At its left end a moving gantry beam is boxed in against sparks, and this is the front wall of that box. Measure x from the axis of a tube that runs below, inward positive, y backward from the wall's outer face, and z from the beam's underside. An end cap, z -60 to 227 and 284 mm deep, finishes at x -218; a matching rear wall closes the back. Inward, a skirt starts at x 87, with its top at z 42. The beam's front edge, 15 mm high from z 0, lies at y 2. The tube, up to 170 mm across, has its axis at z -90 and must pass beneath the beam. A strip brush under the beam fills its way through the wall, from x -84.5 to 84.5 and down to z -60. A carriage slides in above the beam as far as x -168, or x -213 if it overruns and squeezes its buffer, and needs all the depth from y 26 back; its front part hangs 8 mm before the wall. Only light handling loads act on it. 120 a year.

2 mm DC01, laser cut, folded and powder coated, is enough for a cover that only stops sparks and fingers. The wall is 303 mm long and 287 mm high, and it lies flat on the beam's front edge, held by two M5 button heads that keep within the 8 mm in front.

The top is folded back, but only as a 20 mm lip over its whole length, 6 mm clear of the carriage. Full roof, 142 mm deep, on just a 10 mm strip by the cap would meet the rear wall and could be welded to it, but that strip would end at x -208, and a carriage on its squeezed buffer would run 5 mm into it. So the lip starts at the cap, x -218, which the carriage clears by 5 mm, and each wall is welded to the cap alone. The rear wall's designer is asked to leave out the same 10 mm strip.

A notch 170 mm wide and 58 mm high lets the tube through. The largest tube has 3 mm above it. That is tight, but the screw hole needs the metal over the notch. The inner edge slants down to the skirt's height.

The model, in build123d:

```python
"""Left front end wall. Here the tube axis lies at x -1600 and the beam's underside at z 815; y starts at the wall's outer face."""

import copy
import math
from functools import cache
from build123d import *

SKIN = 2
BEAM_LOW = 815
TOE_T = 15
END_X, END_L, END_TOP_L, END_CAP, END_W, END_LOW, END_TOP, SKIRT_TOP = (-1880, 1120), 365, 295, 62, 284, 755, 1042, 857
END_ROOFS = (END_CAP, 150)  # where full roof ends: on the left at the cap, clear of the carriage on its squeezed buffer
TUBE_X = -1600
CUT = Mode.SUBTRACT
WAYS = {"+X": (1, 0, 0), "-X": (-1, 0, 0), "+Y": (0, 1, 0), "-Y": (0, -1, 0), "+Z": (0, 0, 1), "-Z": (0, 0, -1)}
METRIC = {3: (0.5, 3.4, 5.5), 4: (0.7, 4.5, 7), 5: (0.8, 5.5, 8.5), 6: (1, 6.6, 10), 8: (1.25, 9, 13), 10: (1.5, 11, 16), 16: (2, 17, 24)}  # pitch, clearance hole, head
CLINCH = {4: (5.4, 7.9), 5: (6.4, 8.7)}  # self-clinching nuts: hole and collar


def pull(sketch, axis, span, mode=Mode.ADD):
    """Extrudes a sketch along an axis. Its coordinates are (y, z) along X, (x, z) along Y and (x, y) along Z."""
    low, high = sorted(span)
    plane = {"X": Plane.YZ.offset(low), "Y": Plane.XZ.offset(-low), "Z": Plane.XY.offset(low)}[axis]
    extrude(plane * sketch, amount=high - low, dir=WAYS["+" + axis], mode=mode)


def outline(points):
    """A polygon; a third number rounds that corner."""
    with BuildSketch() as sketch:
        Polygon(*[p[:2] for p in points], align=None)
        for radius in sorted({p[2] for p in points if len(p) > 2}):
            fillet([v for v in sketch.vertices() if any(p[2:] == (radius,) and math.dist(p[:2], (v.X, v.Y)) < 1e-4 for p in points)], radius)
    return sketch.sketch


def prism(axis, span, points, mode=Mode.ADD):
    pull(outline(points), axis, span, mode)


def slab(x, y, z, mode=Mode.ADD):
    with Locations((sum(x) / 2, sum(y) / 2, sum(z) / 2)):
        Box(abs(x[1] - x[0]), abs(y[1] - y[0]), abs(z[1] - z[0]), mode=mode)


def fold(axis, span, path, t=SKIN, radius=None):
    """Folded sheet that lies on the left of the path, with bend radii."""
    radius = radius or (t if t < 6 else 1.5 * t)
    ways = [(Vector(b) - Vector(a)).normalized() for a, b in zip(path, path[1:])]
    near, far = [], []
    for point, before, after in zip(path, ways[:1] + ways, ways + ways[-1:]):
        across = Vector(point) + Vector(-before.Y - after.Y, before.X + after.X) * (t / (1 + before.dot(after)))
        turn = before.cross(after).Z
        radii = ((), ()) if abs(turn) < 1e-9 else ((radius + t,), (radius,)) if turn > 0 else ((radius,), (radius + t,))
        near.append((*point, *radii[0]))
        far.append((across.X, across.Y, *radii[1]))
    prism(axis, span, near + far[::-1])


class Screws:
    """Like screws: where their heads bear, the way they point, and the thickness that they clamp."""

    def __init__(self, d, length, grip, way, seats, head="ISO4762"):
        self.d, self.length, self.grip, self.size = d, length, grip, (head, d, length)
        self.spots = [Location(Plane(seat, z_dir=-Vector(WAYS[way]))) for seat in seats]

    def __iter__(self):
        return iter(self.spots)

    def at(self, *places):
        moved = copy.copy(self)
        moved.spots = [place * spot for place in places for spot in self.spots]
        return moved

    def seen_from(self, place):
        return self.at(place.inverse())

    def __add__(self, other):
        joined = copy.copy(self)
        joined.spots = self.spots + other.spots
        return joined

    def bore(self, start, *steps):
        """Holes from a depth under the heads; each step is a diameter and the depth that it runs to."""
        depths = [start] + [end for _, end in steps]
        edge = [(d / 2, 0, -depth) for k, (d, _) in enumerate(steps) for depth in depths[k:k + 2]]
        drill = Solid.revolve(Face(Wire.make_polygon([(0, 0, -start), *edge, (0, 0, -depths[-1])])), 360, Axis.Z)
        with Locations(*self.spots):
            add(drill, mode=CUT)

    def clear(self):
        self.bore(0, (METRIC[self.d][1], self.grip))

    def counterbore(self, depth):
        self.bore(-depth, (METRIC[self.d][2] + 1, 0), (METRIC[self.d][1], self.grip))

    def tap(self, through=None):
        """Tapped through a wall, or blind with the core hole running on."""
        pitch = METRIC[self.d][0]
        end = self.grip + through if through else self.length + math.ceil(1.5 * pitch)
        core = [] if through else [(round(self.d - pitch + 0.01, 1), end + math.ceil(2 * pitch))]
        self.bore(self.grip, (self.d, end), *core)

    def clinch(self, t=SKIN):
        """Holes for self-clinching nuts."""
        self.bore(self.grip, (CLINCH[self.d][0], self.grip + t))

    def socket(self, spare=2):
        """The tapped holes of a bought unit."""
        self.bore(self.grip, (self.d, self.length + spare))

    def threads(self, spare=2):
        ends = [[tuple((spot * Pos(0, 0, -depth)).position) for depth in (self.grip, self.length + spare)] for spot in self.spots]
        return [thread(self.d, METRIC[self.d][0], *pair, male=False) for pair in ends]


def buttons(length, grip, way, seats, d=5):
    return Screws(d, length, grip, way, seats, "ISO7380")


def thread(d, pitch, start, end, male=True):
    return {"male": male, "d": d, "pitch": pitch, "from": list(start), "to": list(end)}


END_SCREW_XS = [(END_X[0] + 90, END_X[0] + END_L - 30), (END_X[1] - 100, END_X[1] - END_L + 30)]
END_SCREWS = [[buttons(10, SKIN, way, [(x, y, BEAM_LOW + TOE_T / 2) for x in xs]) for way, y in (("+Y", 0), ("-Y", END_W))] for xs in END_SCREW_XS]


@cache
def make_end_wall(right, rear):
    """The slot between front and rear wall lets the carriage in above the beam."""
    way, outer = (-1, END_X[1]) if right else (1, END_X[0])
    along = lambda *lengths: [outer + way * length for length in lengths]
    seam, roof, top, inner = along(END_CAP, END_ROOFS[right], END_TOP_L, END_L)
    with BuildPart() as wall:
        fold("X", (seam, inner), [(END_W / 2, END_TOP), (0, END_TOP), (0, END_LOW)])
        slab((roof, inner), (20, END_W), (END_TOP - SKIN, END_TOP), CUT)
        prism("Y", (0, END_W), [(top, END_TOP), (top, END_TOP - 5), (inner, SKIRT_TOP), (inner, END_TOP)], CUT)
        if not right:  # way for the tube
            slab((2 * TUBE_X - inner, inner), (0, SKIN), (END_LOW, BEAM_LOW - SKIN), CUT)
        END_SCREWS[right][0].clear()
        if rear:
            mirror(about=Plane.XZ.offset(-END_W / 2), mode=Mode.REPLACE)
    return wall.part


result = make_end_wall(False, False)
```
